- Double gear for the reduction trains of a toy robot: six in the wheel drives, two in the neck, one in the dart launcher. One part must suit all nine places.
- Each stage reduces 3:1 at module 0.5, 20°, with axes 10 mm apart. Only in the neck does a worm drive the first gear and a 66-tooth wheel follow the second, starting 2.75 mm along it, under a lighter load. The double gear runs free on a fixed 1.5 mm steel pin.
- Elsewhere the next gear starts 2 mm after this one along the pin. It is 1.5 mm wide inside a train, and 3.5 mm wide at the end, where it is acetal.
- Flat faces lie opposite both its ends with 0.1 to 0.15 mm of play.
- Worst load: 12 N on a small tooth, at the end of the launcher's train when the motor reaches its current limit (11.3 N in a wheel drive). One stage earlier it is a third of that.
- Greased, closed cases. 900,000 a year.

Nine places and one mould: the worst place sets the sizes. The large ring has 30 teeth and is 1.5 mm wide. The small one has 10, and the whole gear is 5.6 mm long. That just covers a 3.5 mm wide partner starting at 2 mm, with 0.1 mm over.

The small teeth are shifted outward by 0.3 module to thicken their roots to about 0.74 mm, and the large ones inward to keep the 10 mm centres. With 12 N at the very tip, 1.03 mm up, the root sees 6 × 12 × 1.03 / (3.5 × 0.74²) = 39 MPa. That is acceptable for nylon as a rare peak, and nylon takes the shock of a stalled wheel well. It meets acetal at the heavily loaded end, and itself only where the load is a third.

The bore is 1.6 mm on the 1.5 mm pin. The neighbouring wheel passes only 0.5 mm away, where a stub left by the gate could touch it. So the gate sits in a pocket 0.5 mm deep, 4.6 mm from the axis.

The part in FreeCAD (millimetres):

```python
"""Compound gear."""

import math
import FreeCAD as App
import Part
from FreeCAD import Vector


def tan(degrees):
    return math.tan(math.radians(degrees))


def polar(r, degrees):
    return Vector(r * math.cos(math.radians(degrees)), r * math.sin(math.radians(degrees)), 0)


MODULE, SHIFT, BACKLASH = 0.5, 0.3, 0.1
PINION = 10
WHEEL = 30
FACE = 1.5
LAST_FACE = 3.5
STAGE = 2.0
GEAR_PIN = 1.5
GEAR_LENGTH = STAGE + LAST_FACE + 0.1
GATE_R, GATE_POCKET = 4.6, (2.6, 0.5)


def peg(at, d, h0, h1, draft=1.0):
    """A round post of diameter d at h0 that leans in toward h1."""
    return Part.makeCone(d / 2, d / 2 - (h1 - h0) * tan(draft), h1 - h0, Vector(*at, h0))


def rod(at, d, h0, h1):
    return Part.makeCylinder(d / 2, h1 - h0, Vector(*at, h0))


def teeth(count):
    """The face of an involute gear with a tooth on +x. Pinions are shifted outward and wheels inward."""
    shift, pitch, pressure = SHIFT * (1 if count == PINION else -1), MODULE * count / 2, math.radians(20)
    base, root, tip = pitch * math.cos(pressure), pitch - MODULE * (1.25 - shift), pitch + MODULE * (min(shift, 0.1) + 1)

    def involute(a):
        return math.tan(a) - a

    def half(r):
        return math.degrees((math.pi / 2 + 2 * shift * math.tan(pressure)) / count - BACKLASH / 4 / pitch
                            + involute(pressure) - involute(math.acos(min(base / r, 1))))

    radii, edges = (root, (root + tip) / 2, tip), []
    for k in range(count):
        a = 360 * k / count
        rise = [polar(r, a - half(r)) for r in radii]
        fall = [polar(r, a + half(r)) for r in radii[::-1]]
        following = polar(root, 360 * ((k + 1) % count) / count - half(root))
        edges += [Part.Arc(*rise).toShape(), Part.LineSegment(rise[2], fall[0]).toShape(),
                  Part.Arc(*fall).toShape(), Part.LineSegment(fall[2], following).toShape()]
    return Part.Face(Part.Wire(edges))


length = GEAR_LENGTH

wheel = teeth(WHEEL).extrude(Vector(0, 0, FACE))
pinion = teeth(PINION).extrude(Vector(0, 0, length))
gear = wheel.fuse(pinion).removeSplitter()

# bore, and the pocket that sinks its gate
gear = gear.cut(rod((0, 0), GEAR_PIN + 0.1, -1, length + 1))
gear = gear.cut(peg((GATE_R, 0), GATE_POCKET[0], -0.1, GATE_POCKET[1], 15))

result = gear
Part.show(result)
```
